Design the shaft that carries torque from a gear motor to the track sprocket of a 112 kg robot. Measure everything outward from the gearbox's flange face.

- Gearbox: hollow output, 20 mm bore with a 6 mm keyway, from −33 to +6 mm.
- Two 6204 bearings (20 × 47 × 14 mm) in a fixed housing, at 8–22 mm and 61–75 mm.
- Sprocket hub: 20 mm bore with a 6 mm keyway, from 75 to 109 mm. It comes off outward for service.
- The track pulls at 71 mm.
- Torque 25 N·m rated and 70 N·m peak, in both directions, at up to 75 rpm. The peak pull is 1.2 kN.
- The shaft must locate both inner rings and the hub along its axis.
- Wet floors, with mud.
- Quantity: 40 a year.

The track pulls only 3 mm from the outer bearing's middle, so bending is small and torsion decides. Counting a keyed section as a plain 16.5 mm bar, 70 N·m gives 79 MPa. C45 carries that easily. The shaft is turned, then milled for two 6 × 25 mm keys, 3.5 mm deep.

Between the bearings it is 26 mm thick, and both inner rings rest against that collar. A circlip in a 19 mm groove keeps the inner bearing there. The sprocket's hub presses on the outer bearing's inner ring, drawn in by an M8 screw in the shaft's end. For that the shaft stops at 108.5 mm, half a millimetre inside the hub, so a washer bears on the hub and not on the shaft.

The bearings set the collar's height. The rounded corner of a 6204's inner ring may reach out to 23 mm, and the chamfered face of a 24 mm collar would end at 23.4 mm, so as little as 0.2 mm all round would take the M8 screw's pull. Bearing makers ask for a shoulder of at least 25.6 mm. At 26 mm the face ends at 25.4 mm, and at least 1.2 mm all round takes the pull.

The bearing seats are 20.01 mm, since the rings turn under a steady pull and would creep if loose. The other lengths are 19.97 mm, so hub and gearbox slide on by hand.

CAD program (OpenSCAD, mm):

```openscad
// Sprocket shaft.
// Z is the distance from the robot's middle, and the gearbox's flange face lies at Z = 141.
// A circlip holds the inner bearing, and the sprocket's hub the outer one.

$fn = 96;
eps = 0.01;

CIRCLIP_GROOVE_D = 19;  // DIN 471, for a 20 mm shaft
CIRCLIP_T = 1.2;
BEARING_W = 14;  // 6204
M8 = 8;
M8_PITCH = 1.25;
M8_CORE = 6.8;
SLIP = 0.03;
RING_FIT = 0.01;  // tight where a bearing's ring turns under its load (k5, M6), loose where it stands (g6)
TRACK_Y = 212;
LUG_W = 18;
SPROCKET_HUB_W = 28;
// DIN 6885 key
DRIVE_SHAFT_D = 20;
KEY = 6;
KEY_L = 25;
KEY_DEPTH = 3.5;
SHAFT_IN = 110;
HOUSING_L = 71;
HULL_Y = 145;

HUB_Y = TRACK_Y + LUG_W / 2 + 1;
SHAFT_END = HUB_Y + SPROCKET_HUB_W - 0.5;
SHAFT_KEYS = [SHAFT_IN + 3 + KEY_L / 2, SHAFT_END - 3 - KEY_L / 2];

inner = HULL_Y + 4;
outer = HULL_Y + HOUSING_L - BEARING_W;
r = (DRIVE_SHAFT_D - SLIP) / 2;
seat = (DRIVE_SHAFT_D + RING_FIT) / 2;
groove = CIRCLIP_GROOVE_D / 2;
groove_z = inner - CIRCLIP_T - 0.1;
shoulder = 13;  // a 6204 asks for a shoulder of 25.6 or more
end_chamfer = 0.8;
shoulder_chamfer = 0.3;

module shaft_body() {
    rotate_extrude()
        polygon([
            [0, SHAFT_IN],
            [r - end_chamfer, SHAFT_IN],
            [r, SHAFT_IN + end_chamfer],
            [r, groove_z],
            [groove, groove_z],
            [groove, inner],
            [r, inner],
            [seat, inner + 1],
            [seat, inner + BEARING_W],
            [shoulder - shoulder_chamfer, inner + BEARING_W],
            [shoulder, inner + BEARING_W + shoulder_chamfer],
            [shoulder, outer - shoulder_chamfer],
            [shoulder - shoulder_chamfer, outer],
            [seat, outer],
            [seat, outer + BEARING_W],
            [r, outer + BEARING_W + 1],
            [r, SHAFT_END - end_chamfer],
            [r - end_chamfer, SHAFT_END],
            [0, SHAFT_END]
        ]);
}

module drill(d, depth) {
    translate([0, 0, -depth])
        cylinder(d = d, h = depth + eps);
}

// Blind tapped hole: the core hole runs three pitches past the thread.
module tap(m, core, pitch, depth) {
    drill(m, depth);
    drill(core, depth + 3 * pitch);
}

module keyway() {
    rotate([90, 0, 90])
        linear_extrude(KEY)
            hull()
                for (y = [-1, 1])
                    translate([0, y * (KEY_L - KEY) / 2])
                        circle(d = KEY);
}

difference() {
    shaft_body();
    translate([0, 0, SHAFT_END])
        tap(M8, M8_CORE, M8_PITCH, 16);
    for (z = SHAFT_KEYS)
        translate([DRIVE_SHAFT_D / 2 - KEY_DEPTH, 0, z])
            keyway();
}
```
